We need the turning member of a lathe live centre, whose point runs in the work's 60° centre hole (mouth up to 10 mm). Measure in mm from the shoulder that the front bearing sits against, plus toward the point.

Behind the shoulder, one 25 mm journal takes a 16 wide bearing (corners 0.6), a 1 mm spacer and a thrust washer, ending at -20.8. Needles run directly on 16 mm from -70.3 to -86.3. The housing's bore is 23 from -28 to -67, and the tail must end before -88.

Ahead, a seal lip rubs on 30 mm between 2.5 and 7.5. A cover with a 30.5 bore ends at 15.9. The tip belongs between 56 and 78, and its last 15 mm may be 14 thick at most. Users regrind it.

Loads: 2,940 N across the point's middle, 6,400 N backward. 5,000 rpm, runout 0.01, coolant. 2,000 a year.

One piece has to be a hard point, a needle race and a seal land, so I use 100Cr6 hardened through to 60 HRC. It is turned, then ground. A 5 mm centre hole in the tail and the turned point itself carry it for grinding the journals, and the nose is ground last from those journals to hold the runout.

The tip stands at 63.2, which leaves several millimetres for regrinding. The 30 mm land runs to 23.2, then a 45° cone drops to a 12 mm cylinder 7.9 long. The root of that cylinder is the weakest section: 2,940 x 13.1 / 170 = 227 MPa. A slim nose back to the cover would see about three times as much there.

The shoulder's radius is 0.5, so the bearing's 0.6 corner clears it. Between the journals the tail is 22 mm, 0.5 a side clear of its bore, with 30° steps and 0.8 radii. A 15° lead-in guides it into the needles.

The model, in CadQuery:

```python
"""Spindle, built from its shoulder at z = 0, plus toward the point.

HEAD_BACK, NEEDLE_Z and the places from FACE to SHOULDER count from the gauge line
of the housing's taper, 56.3 behind that shoulder; TIP and those after it count from the shoulder.
"""

from math import radians, tan
import cadquery as cq

HEAD_BACK = 6.5
HEAD_L = 62.5
MOUTH_L = 3
NEEDLE_Z = -30  # the shoulder that the needle bearing's cup is pressed up to
SPINDLE_D, NOSE_L, COLLAR_L = 30, 50.5, 10.5
CONE_ANGLE, POINT_D, POINT_ANGLE = 45, 12, 60  # the point suits DIN 332 centre holes
SPINDLE_R = 0.8
JOURNAL_L, TAIL_D, PIN_L = 22, 22, 19  # bearing journal, tail and needle journal
STEP_ANGLE, TAIL_CENTRE_D = 30, 5
RING_L = 7.5
BEARING_BORE = 25
NEEDLE_BORE = 16
SPRING_H = 2.2
JOURNAL_FIT = 0.01  # it also takes up the front bearing's C2 clearance
CORNER_R = 0.5  # at the ground shoulders, under the bearings' own corners
EDGE = 0.2
LEAD_L = 1
LEAD_ANGLE = 15


def flare(length, angle):
    """Change of diameter along a cone of this angle a side."""
    return 2 * length * tan(radians(angle))


def cone_l(change, included):
    """Length of a cone of this included angle for a change of diameter."""
    return change / 2 / tan(radians(included / 2))


FACE = HEAD_BACK + HEAD_L
COVER_Z = FACE - MOUTH_L
RING_Z = COVER_Z - RING_L  # the step that the ring is screwed down on
SHOULDER = RING_Z - SPRING_H  # of the spindle, level with the front bearing's face
TIP = FACE + NOSE_L - SHOULDER
POINT_BASE = TIP - cone_l(POINT_D, POINT_ANGLE)
CONE_BASE = FACE + COLLAR_L - SHOULDER
CONE_TOP = CONE_BASE + cone_l(SPINDLE_D - POINT_D, CONE_ANGLE)
TAIL_END = NEEDLE_Z - LEAD_L - SHOULDER
PIN_ROOT = TAIL_END + PIN_L
TAIL_BACK = PIN_ROOT + cone_l(TAIL_D - NEEDLE_BORE, 2 * STEP_ANGLE)
TAIL_FRONT = -JOURNAL_L - cone_l(BEARING_BORE - TAIL_D, 2 * STEP_ANGLE)
LEAD = flare(LEAD_L, LEAD_ANGLE)
JOURNAL_D = BEARING_BORE + JOURNAL_FIT  # 25 k5


def section(*corners):
    """Half section through corners (diameter, z), to revolve."""
    return cq.Workplane("XZ").polyline([(d / 2, z) for d, z in corners]).close()


def turned(*corners):
    """Solid of revolution about Z with this half section."""
    return section(*corners).revolve(360, (0, 0, 0), (0, 1, 0))


def rims(*corners):
    """Filter for the round edges at corners (diameter, z)."""
    return lambda edge: edge.geomType() == "CIRCLE" and any(
        abs(2 * edge.radius() - d) < 1e-3 and abs(edge.Center().z - z) < 1e-3
        for d, z in corners)


def centre_hole(d, z):
    return turned((0, z), (d, z), (0, z + cone_l(d, POINT_ANGLE)))


# nose: seal land, long cone, short cylinder and point
nose = turned((0, 0), (SPINDLE_D, 0), (SPINDLE_D, CONE_BASE), (POINT_D, CONE_TOP),
              (POINT_D, POINT_BASE), (0, TIP))
# needle journal, tail and bearing journal
tail = turned((0, TAIL_END), (NEEDLE_BORE - LEAD, TAIL_END), (NEEDLE_BORE, TAIL_END + LEAD_L),
              (NEEDLE_BORE, PIN_ROOT), (TAIL_D, TAIL_BACK), (TAIL_D, TAIL_FRONT),
              (JOURNAL_D, -JOURNAL_L), (JOURNAL_D, 0), (0, 0))

spindle = (
    nose.union(tail)
    .edges().filter(rims((JOURNAL_D, 0))).fillet(CORNER_R)
    .edges().filter(rims((POINT_D, CONE_TOP), (NEEDLE_BORE, PIN_ROOT), (TAIL_D, TAIL_FRONT)))
    .fillet(SPINDLE_R)
    .edges().filter(rims((SPINDLE_D, 0))).chamfer(EDGE)
    .cut(centre_hole(TAIL_CENTRE_D, TAIL_END))
)

result = spindle
```
